This cover sits behind a pool robot's lid and carries the lid's hinge, the water outlet, the start button and the charging socket. Measure x from the centre plane, y rearward, z up from the floor, in mm.

- Deck under it: z 248, with 4.2 screws at (±96, 208).
- Lid: turns about y 183.3, z 286.4 on two 3 × 30 grooved pins. Its ears lie at x ±54 to ±59, and it folds back 193°.
- Duct: 67 bore, ends at the deck at (0, 225). The jet pushes with about 5 N, and its line of thrust must meet the floor between y 2 and 76, or the robot tips.
- Propeller blades end at z 229; keep fingers out.
- Button at (62, 208), socket at (−62, 208), both with M16 barrels. The folded lid passes low over the socket's 9 mm cap.
- Handle: starts at y 232 and leaves R43 round the duct's axis.

It lives in sun and chlorinated water and must not trap air. 20,000 a year.

The jet decides the outlet. Slats slanted 32° rearward at z 274 put the line of thrust at 225 − 274 × tan 32° = 54, inside the range asked for. Eleven slats at a pitch of 6, each 1.8 thick along y, leave gaps of 4.2 along y. Square to the slats that is 4.2 × cos 32° = 3.6, too narrow for a finger.

I mould the cowl in ASA, for the sun, with 3.5 walls and an open underside that stands on the deck. The hinge knuckles start 0.5 outside the lid's ears. Their holes are 3.0, the pins' nominal size, so the pins' raised ridges grip there. The strip between the ears stays close to the pins, and the lid's rear edge swings over it.

The charging socket sits 5 deep in a 27 mm well, which lowers its cap under the folded lid. Two slots drain the well, and three 3 mm holes in the top let the air out as the robot sinks. The screws stand in 9 mm wells, 3.5 above the deck.

The model, in CadQuery:

```python
"""Hinge cowl."""

import math
import cadquery as cq

WALL = 3.5
DRAFT, FINE = 1, 0.6  # walls, holes
CORNER_R = 1.8  # where walls meet inside a moulding
SIDES = (1, -1)  # left, right
RIM = (136, -14, 269, 46, 75, 1500, 219, 15)
RIM_PLANE = cq.Plane((0, RIM[1], RIM[6]), (1, 0, 0), (0, 0, 1)).rotated((RIM[7], 0, 0))
DECK_Z = 248
CLEAR = {4.2: 4.6, 3.5: 3.9, 2.9: 3.2, 3: 3.2}
PUMP_Y = 225
IMPELLER_R = 32.5
DUCT_R = IMPELLER_R + 1
DUCT_WALL = 2.5
HINGE = (208, 14)
KNUCKLE_R = 3.5
PIN_D = 3
EAR_X, KNUCKLE_X = (54, 59), (59.5, 83)
HINGE_AT = RIM_PLANE.toWorldCoords((0, *HINGE))
COWL_HALF, COWL_Y, COWL_TOP, COWL_BULGE_R = 114, (187, 230.5), 277, 42
COWL_SCREW, PANEL_AT = (96, 208), (62, 208)  # the button on the left, the charging socket on the right
CHARGE_Z = COWL_TOP - 5  # the socket's cap stays under the open lid
WELL_D, COWL_VENTS = 27, [(x, 222) for x in (-78, 46, 78)]
LOUVRE, LOUVRES = (6, 32, 6, 1.8), range(-5, 6)  # depth, slant, pitch, thickness


def lean(height, angle=DRAFT):
    return abs(height) * math.tan(math.radians(angle))


def both(x, y):
    return [(s * x, y) for s in SIDES]


def peg(x, y, d, root, tip, draft=DRAFT):
    """A boss or a cored hole along z: d across at its tip, wider toward its root."""
    base = cq.Plane((x, y, root), (1, 0, 0), (0, 0, tip - root))
    if not draft:
        return cq.Workplane(base).circle(d / 2).extrude(abs(tip - root))
    cone = cq.Solid.makeCone(d / 2 + lean(tip - root, draft), d / 2, abs(tip - root))
    return cq.Workplane(obj=cone.moved(base.location))


def clearance(x, y, screw, root, tip):
    return peg(x, y, CLEAR[screw], root, tip, FINE)


def block(half, front, rear, root, tip, x=0):
    """A rib, pad or pocket along z: these sizes at its tip, larger toward its root."""
    g = lean(tip - root)
    return (
        cq.Workplane("XY", origin=(x, (front + rear) / 2, root))
        .rect(2 * (half + g), rear - front + 2 * g)
        .workplane(offset=tip - root)
        .rect(2 * half, rear - front)
        .loft(ruled=True)
    )


def rod(y, z, d, root, tip):
    """Like peg, along x."""
    return cq.Workplane("YZ", origin=(root, y, z)).circle(d / 2).extrude(tip - root)


def across(points, x0, x1):
    """A prism along x on a polygon of (y, z)."""
    return cq.Workplane("YZ", origin=(x0, 0, 0)).polyline(points).close().extrude(x1 - x0)


def cowl_form(wall=0):
    top, spread = COWL_TOP - wall, lean(COWL_TOP - DECK_Z)
    form = block(COWL_HALF - wall - spread, COWL_Y[0] + wall + spread, COWL_Y[1] - wall - spread, DECK_Z, top)
    form = form.faces(">Z").edges("|Y").fillet(13 - wall)
    if wall:
        form = form.faces(">Z").edges("|X").fillet(CORNER_R)
    rear = cq.Workplane("XY", origin=(0, PUMP_Y - 10, DECK_Z)).box(100, 100, 100, centered=(True, False, True))
    bulge = peg(0, PUMP_Y, 2 * (COWL_BULGE_R - wall), DECK_Z, top).intersect(rear)
    return form.union(bulge)


def louvre(k):
    """The section of one slat: front and rear at its foot, rear and front at its top."""
    depth, slant, pitch, t = LOUVRE
    run = lean(depth, slant)
    y = PUMP_Y + k * pitch - run
    return [(y, COWL_TOP - depth), (y + t, COWL_TOP - depth), (y + t + run, COWL_TOP), (y + run, COWL_TOP)]


CHARGE_AT = both(*PANEL_AT)[1]

under, outlet_d = COWL_TOP - WALL, 2 * DUCT_R - 0.6
y, z = HINGE_AT.y, HINGE_AT.z
cowl = cowl_form().cut(cowl_form(WALL))

# the hinge strip keeps close to the pins, so that the lid's rear edge swings over it
strip = [
    (COWL_Y[0] + lean(under - DECK_Z), under),
    (y + 7.3, under),
    (y + 7.1, z - 4),
    (y + 4.6, z - 1.5),
    (y + 4.2, z + 2.2),
    (y + 1.8, z + 2.2),
    (y + 1.8, z - 3.4),
    (y + 4.2, z - 6),
]
web = [(y, z), (y, z - KNUCKLE_R), (y + 2.5, z - KNUCKLE_R - 0.1), (y + 2.5, z)]
cowl = cowl.union(across(strip, -EAR_X[0] + 0.5, EAR_X[0] - 0.5))
for s in SIDES:
    x0, x1 = s * KNUCKLE_X[0], s * KNUCKLE_X[1]
    cowl = (
        cowl.union(across(strip, x0, x1))
        .union(rod(y, z, 2 * KNUCKLE_R, x0, x1))
        .union(across(web, x0, x1))
        .cut(rod(y, z, PIN_D, x0, x1))
    )

# outlet sleeve. Its slats turn the jet rearward, so that the line of thrust meets the floor between y 2 and 76
cowl = cowl.union(peg(0, PUMP_Y, 2 * (DUCT_R + DUCT_WALL), under + 1, DECK_Z, FINE))
cowl = cowl.cut(peg(0, PUMP_Y, outlet_d, DECK_Z, COWL_TOP, FINE))
throat = peg(0, PUMP_Y, outlet_d + 2, DECK_Z, COWL_TOP + 1, 0)
for k in LOUVRES:
    cowl = cowl.union(across(louvre(k), -outlet_d, outlet_d).intersect(throat))

# a well for the charging socket, and holes for two M16 panel parts
cowl = (
    cowl.union(peg(*CHARGE_AT, WELL_D + 5, under + 1, CHARGE_Z - WALL))
    .cut(peg(*CHARGE_AT, WELL_D, COWL_TOP, CHARGE_Z))
    .cut(peg(*CHARGE_AT, 16.2, CHARGE_Z, CHARGE_Z - WALL))
    .cut(peg(*PANEL_AT, 16.2, COWL_TOP, under))
)

# two slots drain the well, 4 below the socket's mouth; three holes let the air out
x, y = CHARGE_AT
for s in SIDES:
    cowl = cowl.cut(block(1.1, y - 3, y + 3, CHARGE_Z + 1, CHARGE_Z - WALL - 1, x + s * (WELL_D / 2 - 1.7)))
for x, y in COWL_VENTS:
    cowl = cowl.cut(peg(x, y, 3, COWL_TOP, under))

for x, y in both(*COWL_SCREW):
    cowl = (
        cowl.union(peg(x, y, 13, under + 1, DECK_Z))
        .cut(peg(x, y, 9, COWL_TOP, DECK_Z + WALL))
        .cut(clearance(x, y, 4.2, DECK_Z + WALL, DECK_Z))
    )

result = cowl
```
